A robot's base is wrapped in a round drum of 1.5 mm sheet, made in two halves. This part joins the halves where they meet, from inside.

- The drum's inner radius is 373.5 mm and its height 378 mm. It stands on a ledge, which is the datum for heights.
- Each half has three 6.6 mm holes for M6 screws, 2.5 degrees from the seam, at heights of 79, 189 and 299 mm.
- Screws go in from outside. Nobody can reach a nut inside once the drum is closed.
- A cable hose rolls round inside; its outer side runs at radius 356 mm.
- A rotating disc passes 382 mm above the ledge.
- The joint must stay flush when the drum is leaned on or knocked.
- Surroundings: workshop dust and weld spatter.
- 1,500 a year.

The sheet's edges are too thin to hold a thread: 1.5 mm is one and a half turns of M6. The strip therefore has to be the nut for all six screws as well as the backing for the seam. I make it of 6 mm DC01, which gives six turns, and tap the holes right through.

It is laser-cut as a rectangle and pressed in a curved die to an outer radius of 373.5 mm, so it lies against the drum without pulling it flat. Bending rolls won't do: the curve runs across the strip's 78 mm width, too short for them to hold. It spans 6 degrees either side of the seam, about 39 mm. That leaves some 23 mm of strip beyond each row of screws to keep the sheet from kinking there. It runs the drum's full 378 mm, so the edges are backed from ledge to rim.

Its inner face is at radius 367.5 mm, 11.5 mm clear of the hose. Paint protects it.

The model, in build123d:

```python
"""Seam strip."""

import math
from functools import cache
from build123d import *

PITCH = {3: 0.5, 4: 0.7, 5: 0.8, 6: 1, 8: 1.25, 10: 1.5, 12: 1.75, 14: 1.5, 16: 2, 18: 1.5, 22: 1.5, 24: 3, 64: 2}  # ISO 261; 14, 18, 22 and 64 are fine threads
DRUM_R = 373.5
DRUM_H = 378
DRUM_SCREWS = (79, 189, 299)
SEAM_T = 6
SEAM_SCREW = 2.5
SEAM_HALF = 6


def polar(r, angle):
    return r * math.cos(math.radians(angle)), r * math.sin(math.radians(angle))


def up(z, x=0, y=0):
    return Pos(x, y, z)


def ahead(x, y=0, z=0):
    return Pos(x, y, z) * Plane.YZ.location


def radial(r, angle, z):
    return Rot(0, 0, angle) * ahead(r, 0, z)


def traced(runs, frame=Pos()):
    """A sketch through runs of points: three are an arc, and straight lines join the rest."""
    with BuildSketch(Plane(frame)) as sketch:
        with BuildLine():
            for run, following in zip(runs, runs[1:] + runs[:1]):
                if len(run) == 3:
                    ThreePointArc(*run)
                elif len(run) == 2:
                    Line(*run)
                if (Vector(run[-1]) - Vector(following[0])).length > 1e-6:
                    Line(run[-1], following[0])
        make_face()
    return sketch.sketch


def sector(r0, r1, start, end, frame=Pos()):
    angles = (start, (start + end) / 2, end)
    return traced([[polar(r1, a) for a in angles], [polar(r0, a) for a in angles[::-1]]], frame)


def drilled(places, d, depth, above=0):
    """Holes into the face at each place; above clears what stands over it, as a spot face does."""
    with Locations(*[place * up(above) for place in places]):
        Cylinder(d / 2, depth + above, align=(Align.CENTER, Align.CENTER, Align.MAX), mode=Mode.SUBTRACT)


def tap_drill(m):
    return round(m - PITCH[m] + 0.01, 1)


def tapped(places, m, depth, through=False):
    drilled(places, m, depth)
    if not through:
        drilled(places, tap_drill(m), depth + 3 * PITCH[m])


@cache
def make_seam_strip():
    """Joins the drum's halves from inside."""
    with BuildPart() as strip:
        extrude(sector(DRUM_R - SEAM_T, DRUM_R, -SEAM_HALF, SEAM_HALF), DRUM_H, dir=(0, 0, 1))
        tapped([radial(DRUM_R, s * SEAM_SCREW, z) for s in (1, -1) for z in DRUM_SCREWS], 6, 2 * SEAM_T, through=True)
    return strip.part


result = make_seam_strip()
```
